Please design the piece that holds the lower rim of a robot's plastic skirt to its round base plate. There are five round the rim, so five a year.

Heights are from the floor, radii from the robot's upright axis. The base plate's top is at 27 mm and its edge at radius 321. It has two M5 threads for each piece, at radii 286 and 304. The skirt is 3 mm thick. Its outer skin starts at radius 330, height 25, and rises outward at 45 degrees, straight up to height 54. An M6 screw enters square to the skin at height 46.

The skirt is formed plastic and may sit 2 mm in or out. Nobody can hold a nut behind it. The base plate's screws are reached only from above, after the skirt is in place. Allow for a 50 N knock at the M6 screw.

A strip with one 45 degree bend joins the level plate to the sloping wall. I laser-cut it from 3 mm 5052-H32, which takes a 3 mm inside radius without cracking.

The foot has two radial slots, 5.5 wide and 9.5 long, so the skirt can find its own place within 2 mm either way before the screws are tightened from above. The tab carries a clinched M6 nut in an 8.7 mm hole, since nothing can be held behind the skirt. Such a nut needs 8.6 mm from the hole's centre to the sheet's edge, or the edge bulges and grips it less. So the tab runs on 9.0 mm past the centre; 1 mm shorter, it would leave only 8.0 mm. It still ends below the point where the skirt's wall begins to curve.

The strip is 20 mm wide. Across that width the conical wall curves away by only 0.1 mm, so a flat tab beds on it well enough. A 50 N knock gives about 2.2 N m at the outer slot, where 14.5 mm of width is left: about 100 MPa, which the sheet bears without setting.

CAD program (build123d, mm):

```python
"""Skirt bracket."""

import functools
import math
from build123d import *

sin, cos, tan = (lambda a, f=f: f(math.radians(a)) for f in (math.sin, math.cos, math.tan))
CLEAR = {3: 3.4, 4: 4.5, 5: 5.5, 6: 6.6, 8: 9}  # ISO 273, medium
CLINCH = {3: (4.2, 6.3, 1.5), 5: (6.4, 8.7, 2), 6: (8.7, 11, 4)}  # self-clinching nuts: hole, body, height
WALL = 3
RIM_R, RIM_Z, RIM_SLOPE = 330, 25, 45
SKIRT_RUNS = [(0, 42), (420, 11), (170, 34), (205, 41), (0, 270)]  # (radius, degrees) or (0, length), from the rim up
RIM_SCREWS, RIM_SCREW_Z = [0, 72, 172, 188, 288], 46  # degrees from the front; height above the floor
HEAD_POST_X, HEAD_POST_Y, HEAD_POST_Z = 38, -36, 1193
PLATE_Z = 22
PLATE_T = 5
PLATE_TOP = PLATE_Z + PLATE_T
SHEET = 3
CASTOR_H = 66
BRIDGE = (53, 28, 40)  # half the span, foot, width
STAY_END = 21
BATTERY = (151, 98, 95)
PAD_GAP = 7
STRAP = (101, 19, 30)
NEST_T = 5
DECK_T = 2
BRACKET_HOLES_R, BRACKET_SLOT, BRACKET_W, BRACKET_TAB = (286, 304), 4, 20, 39  # the slots let the skirt find its place; the tab ends 9 mm past its nut's centre
PIVOT_Z = 57
LUG_W = 36
LUG_TOP = 12
LUG_L = 30
BRACKET_T, BRACKET_FOOT, BRACKET_WIDE, BRACKET_DROP = 5, 50, 86, 48
SWITCH_R = 53
TUBE = 20
POST_Y = 55
FRAME_Y = POST_Y + TUBE / 2
SWITCH_PANEL = (73, 47, 60)
SWITCH_PANEL_Y = 150
HEAD_PLATE_Z = 1180
HEAD_PLATE_T = 2
HIGH = (Align.CENTER, Align.CENTER, Align.MAX)
CUT = Mode.SUBTRACT


def chain(start, heading, runs, inset=0):
    """Tangent lines and arcs in XY, as (start, middle, end) points; inset moves them to their left."""
    at, found = Vector(*start), []
    left = lambda a: Vector(-sin(a), cos(a))
    for radius, amount in runs:
        if radius:
            signed = math.copysign(radius, amount)
            centre = at + left(heading) * signed
            found.append([centre - left(heading + amount * k / 2) * (signed - inset) for k in range(3)])
            heading += amount
            at = centre - left(heading) * signed
        else:
            way = Vector(cos(heading), sin(heading)) * amount
            found.append([at + way * k / 2 + left(heading) * inset for k in range(3)])
            at += way
    return found


def edge_of(a, middle, b):
    return Edge.make_line(a, b) if (middle - (a + b) / 2).length < 1e-6 else Edge.make_three_point_arc(a, middle, b)


def skirt_line(inset):
    return [edge_of(*run) for run in chain((RIM_R - 20 / tan(RIM_SLOPE), RIM_Z - 20), RIM_SLOPE,
                                           [(0, 20 / sin(RIM_SLOPE) + SKIRT_RUNS[0][1]), *SKIRT_RUNS[1:]], inset)]


@functools.cache
def skirt_point(z, inset=0):
    """Radius of the skirt at height z, and the slope of its wall there."""
    edge = next(e for e in skirt_line(inset) if (e @ 1).Y >= z)
    low, high = 0, 1
    for _ in range(30):
        t = (low + high) / 2
        low, high = (t, high) if (edge @ t).Y < z else (low, t)
    return (edge @ t).X, math.degrees(math.atan2((edge % t).Y, (edge % t).X))


def on_skirt(turn, z, level=False):
    """A place on the skirt, turn degrees from the front: Z points out of it, Y up along it."""
    radius, slope = skirt_point(z)
    return Rot(0, 0, turn) * Pos(0, -radius, z) * Rot(90 if level else 180 - slope, 0, 0)


RIM_PLACES = [on_skirt(turn, RIM_SCREW_Z) for turn in RIM_SCREWS]


def drill(places, d, depth=30, above=15):
    """Holes along the places' Z, in the part being built."""
    with Locations(*(place * Pos(0, 0, above) for place in places)):
        Cylinder(d / 2, depth + above, align=HIGH, mode=CUT)


def hat(half, foot, width, height, t):
    leg = (0, height - 3 * t)
    return Plane.XZ, (-half - foot, 0), 0, [(0, foot - 2 * t), (2 * t, 90), leg, (t, -90), (0, 2 * (half - t)), (t, -90), leg, (2 * t, 90),
                                            (0, foot - 2 * t)], t, width


def half_hat(half, foot, width, height, t, end):
    _, start, heading, runs, _, _ = hat(half, foot, width, height, t)
    return Plane.XZ, start, heading, [*runs[:4], (0, half - t + end)], t, width


def angle(top, drop, foot, width, t=BRACKET_T):
    """Its leg stands across a shaft, with its outboard face on z = 0; its foot points inboard."""
    return (Plane((0, 0, 0), x_dir=(0, 0, -1), z_dir=(1, 0, 0)), (0, top), -90,
            [(0, top + drop - 2 * t), (2 * t, 90), (0, foot - 2 * t)], t, width)


BRACKET_START = BRACKET_HOLES_R[0] - 9
BRACKET_CORNER = RIM_R - WALL / sin(RIM_SLOPE) + (PLATE_TOP - RIM_Z) / tan(RIM_SLOPE) - 0.15
BRACKET_LEAD = 2 * SHEET * tan(RIM_SLOPE / 2)
FOLDS = {
    "pivot lug": angle(LUG_TOP, PIVOT_Z - PLATE_TOP, LUG_L, LUG_W),
    "shoulder bracket": angle(SWITCH_R + 7, BRACKET_DROP, BRACKET_FOOT, BRACKET_WIDE),
    "castor bridge": hat(*BRIDGE, CASTOR_H - PLATE_TOP, SHEET),
    "castor stay": half_hat(*BRIDGE, CASTOR_H - PLATE_TOP, SHEET, STAY_END),
    "switch panel": hat(*SWITCH_PANEL, SWITCH_PANEL_Y - FRAME_Y - DECK_T, DECK_T),
    "battery strap": hat(*STRAP, BATTERY[2] + PAD_GAP - NEST_T, SHEET),
    "skirt bracket": (Plane((0, 0, 0), x_dir=(0, -1, 0), z_dir=(-1, 0, 0)), (BRACKET_START, PLATE_TOP), 0,
                      [(0, BRACKET_CORNER - BRACKET_LEAD - BRACKET_START), (2 * SHEET, RIM_SLOPE),
                       (0, BRACKET_TAB - BRACKET_LEAD)], SHEET, BRACKET_W),
    "head plate": (Plane.YZ, (HEAD_POST_Y, HEAD_POST_Z + 8), -90,
                   [(0, HEAD_POST_Z + 8 - HEAD_PLATE_Z - 2 * HEAD_PLATE_T), (2 * HEAD_PLATE_T, 90),
                    (0, 28 - HEAD_POST_Y - 2 * HEAD_PLATE_T)], HEAD_PLATE_T, 2 * HEAD_POST_X + 16),
}


def folded(name):
    plane, start, heading, runs, t, width = FOLDS[name]
    a, b = chain(start, heading, runs), chain(start, heading, runs, t)
    section = Face(Wire([*(edge_of(*run) for run in a + b), Edge.make_line(a[0][0], b[0][0]), Edge.make_line(a[-1][2], b[-1][2])]))
    return Solid.extrude(plane.offset(-width / 2) * section, plane.z_dir * width)


BRACKET_HOLES = [(0, -r) for r in BRACKET_HOLES_R]

with BuildPart() as part:
    add(folded("skirt bracket"))
    with BuildSketch(Plane.XY.offset(PLATE_TOP)):
        with Locations(*BRACKET_HOLES):
            SlotCenterToCenter(BRACKET_SLOT, CLEAR[5], rotation=90)
    extrude(amount=SHEET, mode=CUT)
    drill(RIM_PLACES[:1], CLINCH[6][0], 10, 0)

result = part.part
```
